Four crosspieces hold up the bodywork of a disinfection robot; we need 40 a year. Datum: the middle of the crosspiece's top face, x across the robot.

- The shells' rims rest on the top face. An M5 screw comes down at x = ±283.
- Adjustable deck buffers with M6 studs stand at x = ±200.
- Below, 30 mm square steel posts stand at x = ±165, cut to suit your thickness. Two of the four crosspieces have a third post at x = 0, and a sensor's post of the same size stands on top directly above it. The other two touch the arm's tower posts at x = ±76 with one long edge.
- Sheet liners are slotted 42 mm wide to let the piece through, and the shell's wall is at x = ±345. Cleats bonded to that wall reach in to x = ±301, level with the piece, and slide past its ends when a shell is fitted.

On a threshold one rim seat sees up to 60 N. The frame is structural steel and is painted as a whole. There is no room for nuts underneath, beside the wheels.

This is a flat bar with threads, so I laser-cut it from 6 mm S355 plate and weld it to the posts before the frame is painted.

It is 596 mm long, which leaves 15 mm past each rim screw and keeps the ends 3 mm clear of the shell's cleats. At 40 mm wide it passes the liners' slots with 1 mm on each side, and its straight edge can be welded along the tower posts.

The rim seat overhangs the outer post's face by 283 − 180 = 103 mm. The stress there is 60 × 103 / (40 × 6² / 6) = 26 MPa, so strength doesn't set the thickness. The threads do: with no room for nuts, 6 mm gives the M5 seven turns and the M6 six. All four holes lie on the centre line, so the plate has no wrong way round. The corners are rounded by 5 mm.

The part in OpenSCAD (millimetres):

```openscad
// Shell carrier. Its underside lies on z = 0; the brief's datum, the middle of the top face, is at z = 6.

$fn = 96;

RIM_SCREW_X = 283;
PLATE_T = 6;
CARRIER_L = 596;
CARRIER_W = 40;
DECK_BUFFER_X = 200;
CORNER_R = 5;

eps = 0.01;

module oblong(length, width, radius) {
    offset(r = radius)
        square([length - 2 * radius, width - 2 * radius], center = true);
}

// Through holes of the thread's nominal diameter
module tapped(thickness, spots, d) {
    for (p = spots)
        translate([p[0], p[1], -eps])
            cylinder(d = d, h = thickness + 2 * eps);
}

difference() {
    linear_extrude(PLATE_T)
        oblong(CARRIER_L, CARRIER_W, CORNER_R);

    tapped(PLATE_T, [[-RIM_SCREW_X, 0], [RIM_SCREW_X, 0]], 5);
    tapped(PLATE_T, [[-DECK_BUFFER_X, 0], [DECK_BUFFER_X, 0]], 6);
}
```
